This tube brings cold refrigerant gas from a freezer's evaporator back to the condensing unit below it. Put the datum at the end of the unit's stub, with x to the right, y to the rear and z up. Both stubs are copper, 9.5 mm outside, and point to the rear; the evaporator's ends at (-427, -210, 658). The joints are brazed with 10 mm of overlap. Clips hold the line, in insulation 30 mm across, at (0, -20, 217), where it runs along y, and at (-67, -73, 454.5) and (-267, -73, 454.5), where it runs along x. The first clip sits on a sheet hood over the unit, whose top is 200 mm above the datum; the line passes it by a slot 34 mm wide, centred on x = 0, which starts 3 mm ahead of the datum and is open to the rear. The other two sit on the rear face of a rail, 90 mm ahead of the datum. The rear door leaves 70 mm behind the datum. Beside the evaporator's stub turns a pulley, 145 mm across, its axis 90 mm to the left and 56 mm lower. Gas near -20 °C, compressor shake at 48 Hz, 200 lines a year.

Both stubs are 9.5 mm copper, so the line is copper tube 12 x 1.2 mm. Its 9.6 mm bore slides over each stub with 0.05 mm a side, a close gap for brazing, and no fittings are needed.

The route follows the clips. It leaves the lower stub to the rear, rises, turns forwards over the first clip, rises again, runs left through the other two, climbs to the evaporator's height and jogs round to its stub from behind. That makes eight right-angle bends in about 1.28 m of tube.

All bends have one radius, 30 mm or 2.5 diameters, so one bending tool does the whole line. The shortest straight between two bends is 22 mm. At the rear the tube reaches 41 mm, well inside the door's 70, and it passes the pulley's rim by about 27 mm. Two bends, with the 217 mm rise between them, lie ahead of the first clip and let the line give a little with the shaking unit; the clips steady the other six.

CAD program (build123d, mm):

```python
"""Suction line, drawn in the whole machine's coordinates: the brief's datum lies at (427, 370, 355), and the axes point the same way."""

import math
from functools import cache
from build123d import *

def both(size):
    return (-size, size)


FLOOR_Z = 215
TUBE = 40
SHELF_Z = 853
REAR_RAIL_Y = 260
FREEZER_X = -90
FREEZER_Z = 957
FREEZER_Y = -290  # face of the freezer
CASING_BACK = 335
BACK_T = 6
BARREL_D = 102
COIL_D = 9.5
COIL_TAIL_X = 90
COIL_TAIL_Y = 450
COIL_R = (BARREL_D + COIL_D) / 2
COOLER_AT, LINE_Y, SUCTION_JOG, SLEEVE_FOAM_D = (230, 140), (395, 405), (100, 215), 30
HOOD_H = 340
P_CLIP_WALL = 2.3
P_CLIP_REACH = 8.5
VALVES_AT = (123, 230)
COOLER_W = 420  # frame width, across the air
COOLER_D = 460  # frame depth, along the air


def rounded(points, radii, close=False):
    """Lines through the points, with an arc of the given radius at each corner."""
    points = [Vector(*point) for point in points]
    corners = range(len(points)) if close else range(1, len(points) - 1)
    radii = radii if isinstance(radii, list) else [radii] * len(corners)
    runs = []
    for k, r in zip(corners, radii):
        a, b = (points[k - 1] - points[k]).normalized(), (points[(k + 1) % len(points)] - points[k]).normalized()
        half = math.radians(a.get_angle(b)) / 2
        reach = r / math.tan(half)
        runs.append((points[k] + a * reach, points[k] + (a + b).normalized() * (r / math.sin(half) - r), points[k] + b * reach))
    edges, last = [], runs[-1][2] if close else points[0]
    for start, middle, end in runs + ([] if close else [(points[-1],) * 3]):
        if (start - last).length > 1e-6:
            edges.append(Edge.make_line(last, start))
        if (end - start).length > 1e-6:
            edges.append(Edge.make_three_point_arc(start, middle, end))
        last = end
    return edges


def pipe(path, d, wall=0):
    """A rod or tube along a wire."""
    start = Plane(path @ 0, z_dir=path % 0)
    section = Face(Wire.make_circle(d / 2, start), [Wire.make_circle(d / 2 - wall, start)] if wall else [])
    sweep(section, path)


BACK_Y = CASING_BACK + BACK_T
LINES = {"liquid": (8, 0.75, 20), "suction": (12, 1.2, 30)}  # diameter, wall, bend radius
LINE_X, CLIPPED = [COOLER_AT[0] + x for x in both(COOLER_W / 2 - 13)], (LINES["liquid"][0], SLEEVE_FOAM_D)


def clip_screw(d):
    """From the axis of a line to its clip's screw."""
    return d / 2 + P_CLIP_REACH


def line_points(name):
    """The refrigerant lines, from the condensing unit's stubs, over which they slide 10 mm. Clipped to the hood and the rear rail, they ring well above the compressor's 48 Hz."""
    k = list(LINES).index(name)
    x, stub, stand = LINE_X[k], COOLER_AT[1] + COOLER_D / 2 - 10, CLIPPED[k] / 2 + P_CLIP_WALL
    low, hood, rail = FLOOR_Z + (80, 140)[k], FLOOR_Z + HOOD_H + stand, REAR_RAIL_Y + TUBE / 2 + stand
    start = [(x, stub, low), (x, LINE_Y[k], low), (x, LINE_Y[k], hood), (x, rail, hood)]
    if name == "liquid":
        return [*start, (x, rail, FREEZER_Z + VALVES_AT[1]), (x, FREEZER_Y + BACK_Y + 40, FREEZER_Z + VALVES_AT[1])]
    (u, v), run, tail, z = SUCTION_JOG, SHELF_Z - TUBE / 2 - clip_screw(SLEEVE_FOAM_D), FREEZER_X + COIL_TAIL_X, FREEZER_Z + COIL_R
    return [*start, (x, rail, run), (u, rail, run), (u, rail, z), (u, v, z), (tail, v, z), (tail, FREEZER_Y + COIL_TAIL_Y - 10, z)]


@cache
def make_suction_line():
    with BuildPart() as line:
        pipe(Wire(rounded(line_points("suction"), LINES["suction"][2])), *LINES["suction"][:2])
    return line.part


result = make_suction_line()
```
